A robot's base has an opening at the rear, where all supply comes in. This part closes it and carries the connections. 300 are needed a year.

Datum: the middle of the base's screw pattern; u across, v up, in mm.
- Base: ten M5 threads at (±86, 0 and ±60) and (±35, ±83). The opening is 158 × 150, its middle at v = -1. The machined face is 192 wide at its foot and 185 at its top. A 1 mm rubber gasket lies between, drawn down to 0.8.
- Power socket at (-50, 0): body 34 × 111, flange 43 × 140, four M4 screws at ±16, ±65 from its middle. Two M5 spacers for a cable grip stand behind it, at ±65 above and below its middle.
- Battery hatch at (27, 10): 104 × 128, needs an 80 × 104 passage, eight M4 screws at (±46, 0 and ±58) and (0, ±58) from its middle.
- Air union, M14 × 1, at (27, -65).
- Earth lug, M5, inside at (2, -65).
- Plugs are pushed and pulled by hand. Splash and dust, IP54.

The plate has to stay flat on a soft gasket and hold sixteen threads, as nuts behind it would be out of reach once it is on the base. I make it from 5 mm mild steel. That gives M5 six turns and M4 seven; 3 mm sheet would give M5 fewer than four.

The outline is 184 × 180 with 12 mm corners. It covers the opening by 13 mm at the sides and at least 14 above and below, enough for the gasket and the ten 5.5 mm clearance holes.

The outline, both windows and the clearance holes are laser-cut in one go. The socket window is 35 × 112, half a millimetre clear of the body all round. A web 19.5 mm wide remains between the two windows and takes the hatch's screws on that side. The threads are then drilled and tapped through in a jig. The plate is painted, with the earth seat and the threads masked so that they stay bare.

The model, in build123d:

```python
"""Connector plate."""

import math
from typing import NamedTuple
from build123d import *

STOCK = 3  # machining stock on castings
SQUEEZED = 0.8
PITCH = {3: 0.5, 4: 0.7, 5: 0.8, 6: 1, 8: 1.25, 10: 1.5, 12: 1.75}
CLEARANCE = {3: 3.4, 4: 4.5, 5: 5.5, 6: 6.6, 8: 9, 10: 11, 12: 13.5}
COUNTERBORE = {4: 8, 5: 10, 6: 11, 8: 15, 10: 18, 12: 20}
SUNK_HEAD = 2.24  # ISO 10642: head over thread diameter
DRILL_POINT = 140


class Holes(NamedTuple):
    """Holes that go into the plane, against its normal. kind: drill, tap, ream, counterbore or countersink."""

    kind: str
    plane: Plane
    points: tuple
    d: float
    depth: float
    through: bool = False
    pitch: float = 0

    @property
    def drilled(self):
        """Diameter and depth of the drill's work."""
        if self.kind == "tap":
            return round((self.d - self.pitch) * 10 + 0.01) / 10, self.depth + (0 if self.through else 2 * self.pitch)
        if self.kind == "ream":
            return self.d - 0.2, self.depth + (0 if self.through else 1)
        return self.d, self.depth


class Bolts(NamedTuple):
    """A set of screws. The plane lies under their heads; grip is what they clamp."""

    plane: Plane
    points: tuple
    d: float
    length: float
    grip: float
    norm: str = "ISO4762"

    @property
    def places(self):
        return [self.plane.location * Pos(*p) for p in self.points]

    @property
    def clear(self):
        return Holes("drill", self.plane, self.points, CLEARANCE[self.d], self.grip, True)

    @property
    def tapped(self):
        depth = math.ceil(self.length - self.grip + 1.5 * PITCH[self.d])
        return Holes("tap", self.plane.offset(-self.grip), self.points, self.d, depth, False, PITCH[self.d])

    def tapped_through(self, wall):
        return self.tapped._replace(depth=wall, through=True)

    def sunk(self, depth):
        return Holes("counterbore", self.plane.offset(depth), self.points, COUNTERBORE[self.d], depth)

    @property
    def countersunk(self):
        return Holes("countersink", self.plane, self.points, SUNK_HEAD * self.d, (SUNK_HEAD * self.d - CLEARANCE[self.d]) / 2)


class Slot(NamedTuple):
    """A blind, round-ended slot that goes into the plane and runs along its x."""

    plane: Plane
    length: float
    width: float
    depth: float


class Seat(NamedTuple):
    """A stepped bore in the plane. Each step: diameter, depth of its floor, and its lead-in if something fits it."""

    plane: Plane
    steps: tuple


class Flat(NamedTuple):
    """A milled face with round corners, centred on the plane."""

    plane: Plane
    width: float
    height: float
    radius: float = 11
    depth: float = 2 * STOCK


class Notch(NamedTuple):
    """A milled zero notch with its floor in the plane. At the axis's zero one key fits the notches of both links."""

    plane: Plane
    length: float
    depth: float
    width: float = 4


class Track(NamedTuple):
    """A round-ended groove in the plane, along an arc that runs so many degrees each way from the plane's x."""

    plane: Plane
    radius: float
    half: float
    width: float
    depth: float


def face(axis, at, way=1, turn=0):
    """The plane across an axis at that station, looking along it or back, turned about it."""
    return Plane(axis.origin + axis.z_dir * at, axis.x_dir.rotate(Axis((0, 0, 0), axis.z_dir), turn), axis.z_dir * way)


def on(link, plane):
    """A plane that is given from a link's joint, as seen from the floor."""
    return Plane(link * plane.location)


def beside(plane, u, v=0):
    return Plane(plane.from_local_coords((u, v)), plane.x_dir, plane.z_dir)


def polar(radius, angle):
    return radius * math.cos(math.radians(angle)), radius * math.sin(math.radians(angle))


def grid(us, vs):
    return tuple((u, v) for u in us for v in vs)


CENTRE = ((0, 0),)
SHOULDER_AHEAD, SHOULDER_HEIGHT = 150, 525
SHOULDER = Pos(-SHOULDER_AHEAD, 0, SHOULDER_HEIGHT)
AXIS_1 = Plane.XY
BOX_REAR = 192
BOX_MIDDLE = 98
DECK_UNDERSIDE = 226
SHEET = 3
PANEL_SIZE, PANEL_THICKNESS = (184, 180, 12), 5
PANEL = Plane((BOX_REAR + SQUEEZED, 0, BOX_MIDDLE + 1), (0, 1, 0), (1, 0, 0))
PANEL_FRONT = PANEL.offset(PANEL_THICKNESS)
PANEL_SCREWS = Bolts(PANEL_FRONT, grid((-86, 86), (-60, 0, 60)) + grid((-35, 35), (-83, 83)), 5, 12, PANEL_THICKNESS + SQUEEZED, "ISO7380")
SEALING_WASHER = (4.2, 8, 1)  # copper, on bare seats: it seals a screw that goes right through the plate, and earths what that screw holds
SOCKET_AT = (-50, 0)
SOCKET_FLANGE = (43, 140, 4)
SOCKET_CUTOUT = (35, 112)
SOCKET = beside(PANEL_FRONT.offset(SQUEEZED), *SOCKET_AT)
SOCKET_SCREWS = Bolts(SOCKET.offset(SOCKET_FLANGE[2] + SEALING_WASHER[2]), grid((-16, 16), (-65, 65)), 4, 10, SOCKET_FLANGE[2] + SEALING_WASHER[2] + SQUEEZED)
AIR_UNION = (14, 17, 11, 22)  # for 6 mm tube: thread, hexagon, length outside and inside
AIR_INLET = Holes("tap", PANEL_FRONT, ((27, -65),), AIR_UNION[0], PANEL_THICKNESS, True, 1)
GRIP_FRAME = (30, 144, 16)
SPACER = (8, 60, 5)
GRIP = face(beside(PANEL, *SOCKET_AT), -SPACER[1] - GRIP_FRAME[2])
GRIP_SCREWS = Bolts(face(GRIP, 0, -1), grid((0,), (-65, 65)), SPACER[2], 25, GRIP_FRAME[2])
SPACER_HOLES = Holes("tap", beside(PANEL_FRONT, *SOCKET_AT), GRIP_SCREWS.points, SPACER[2], PANEL_THICKNESS, True, PITCH[SPACER[2]])
HATCH_AT = (27, 10)
HATCH_OPENING = (80, 104, 2)
HATCH = beside(PANEL_FRONT.offset(SQUEEZED), *HATCH_AT)
HATCH_SCREWS = Bolts(HATCH.offset(SHEET + SEALING_WASHER[2]), grid((-46, 46), (-58, 0, 58)) + grid((0,), (-58, 58)), 4, 10, SHEET + SEALING_WASHER[2] + SQUEEZED, "ISO7380")
EARTH_LUG = (5.3, 10, 1)
EARTH_WASHER = (5.3, 10, 0.6)
EARTH_SEATS = Holes("counterbore", face(AXIS_1, DECK_UNDERSIDE - 1, -1), (polar(80, 60), polar(80, -60)), 32, 3)


def earth_screw(seat):
    grip = EARTH_WASHER[2] + EARTH_LUG[2]
    return Bolts(seat.offset(grip), CENTRE, 5, 8, grip)


BASE_EARTHS = [face(beside(EARTH_SEATS.plane, *p), -EARTH_SEATS.depth, turn=180) for p in EARTH_SEATS.points]
PANEL_EARTH = face(beside(PANEL, 2, -65), 0, -1)
HOOD_HEIGHT = 380
HOOD = face(AXIS_1, HOOD_HEIGHT)
TURRET_EARTHS = [beside(HOOD.offset(-SQUEEZED), 68, y) for y in (12, -12)]
ARM_EARTH = on(SHOULDER, Plane((6, 134, 158), (0, 0, -1), (0, 1, 0)))  # on a post
EARTHS = [*BASE_EARTHS, *TURRET_EARTHS, ARM_EARTH, PANEL_EARTH]
EARTH_SCREWS = [earth_screw(seat) for seat in EARTHS]


def outline(corners):
    """A face through the corners; a third number rounds that corner."""
    with BuildSketch() as sketch:
        with BuildLine():
            Polyline(*[c[:2] for c in corners], close=True)
        make_face()
        for x, y, radius in (c for c in corners if len(c) > 2):
            fillet(sketch.vertices().sort_by_distance((x, y, 0))[0], radius)
    return sketch.sketch


def revolved(corners, plane=Plane.XY):
    """The corners (radius, station) turned about the plane's normal."""
    with BuildPart() as part:
        with BuildSketch(Plane(plane.origin, plane.x_dir, -plane.y_dir)):
            add(outline(corners))
        revolve(axis=Axis(plane.origin, plane.z_dir))
    return part.part


def within(place, plane):
    """The plane as seen from a piece that stands at place."""
    return Plane((place if isinstance(place, Location) else place.location).inverse() * plane.location)


def hole_shape(holes):
    radius, (drill, deep) = holes.d / 2, holes.drilled
    if holes.kind == "countersink":
        return (0, 0), (radius, 0), (radius - holes.depth, -holes.depth), (0, -holes.depth)
    corners = [(0, 0), (radius, 0), (radius, -holes.depth)]
    if holes.through or holes.kind == "counterbore":
        return *corners, (0, -holes.depth)
    if drill != holes.d:
        corners += [(drill / 2, -holes.depth), (drill / 2, -deep)]
    return *corners, (0, -deep - drill / 2 / math.tan(math.radians(DRILL_POINT / 2)))


def seat_shape(seat):
    corners, top = [(0, STOCK + 1)], STOCK + 1
    for d, depth, *lead in seat.steps:
        edge = min(top, 0)
        mouth = [(d / 2 + lead[0], top)] * (top > 0) + [(d / 2 + lead[0], edge), (d / 2, edge - lead[0])] if lead else [(d / 2, top)]
        corners += [*mouth, (d / 2, -depth)]
        top = -depth
    return *corners, (0, top)


def arc_slot(radius, half, width):
    """A round-ended strip along an arc, so many degrees each way from +x."""
    with BuildSketch() as sketch:
        SlotArc(Edge.make_circle(radius, start_angle=-half, end_angle=half), width)
    return sketch.sketch


def machine(place, *features):
    """Cuts holes, seats, flats, notches, slots and tracks from the part that is being built, which stands at place."""
    for feature in features:
        plane = within(place, feature.plane)
        if isinstance(feature, Flat):
            with BuildPart() as cutter:
                with BuildSketch(plane):
                    RectangleRounded(feature.width, feature.height, feature.radius)
                extrude(amount=feature.depth)
            add(cutter.part, mode=Mode.SUBTRACT)
        elif isinstance(feature, Notch):
            with BuildPart() as cutter:
                with BuildSketch(plane):
                    SlotOverall(feature.length, feature.width)
                extrude(amount=feature.depth + 1)
            add(cutter.part, mode=Mode.SUBTRACT)
        elif isinstance(feature, Slot):
            with BuildPart() as cutter:
                with BuildSketch(plane):
                    SlotOverall(feature.length, feature.width)
                extrude(amount=-feature.depth)
            add(cutter.part, mode=Mode.SUBTRACT)
        elif isinstance(feature, Track):
            add(prism(arc_slot(feature.radius, feature.half, feature.width), plane, -feature.depth), mode=Mode.SUBTRACT)
        elif isinstance(feature, Seat):
            add(revolved(seat_shape(feature), plane), mode=Mode.SUBTRACT)
        else:
            cutter = revolved(hole_shape(feature))
            add([plane.location * Pos(*p) * cutter for p in feature.points], mode=Mode.SUBTRACT)


def prism(sketch, plane, amount, taper=0, both=False):
    with BuildPart() as part:
        with BuildSketch(plane):
            add(sketch)
        extrude(amount=amount, taper=taper, both=both)
    return part.part


def panel_blank():
    with BuildSketch() as sketch:
        RectangleRounded(*PANEL_SIZE)
        with Locations(SOCKET_AT):
            RectangleRounded(*SOCKET_CUTOUT, 2, mode=Mode.SUBTRACT)
        with Locations(HATCH_AT):
            RectangleRounded(*HATCH_OPENING, mode=Mode.SUBTRACT)
        with Locations(*PANEL_SCREWS.points):
            Circle(PANEL_SCREWS.clear.d / 2, mode=Mode.SUBTRACT)
    return sketch.sketch


PANEL_DRILLED = (SOCKET_SCREWS.tapped_through(PANEL_THICKNESS), HATCH_SCREWS.tapped_through(PANEL_THICKNESS), AIR_INLET, SPACER_HOLES, EARTH_SCREWS[5].tapped_through(PANEL_THICKNESS))

with BuildPart() as part:
    extrude(panel_blank(), PANEL_THICKNESS)
    machine(PANEL, *PANEL_DRILLED)

result = part.part
```
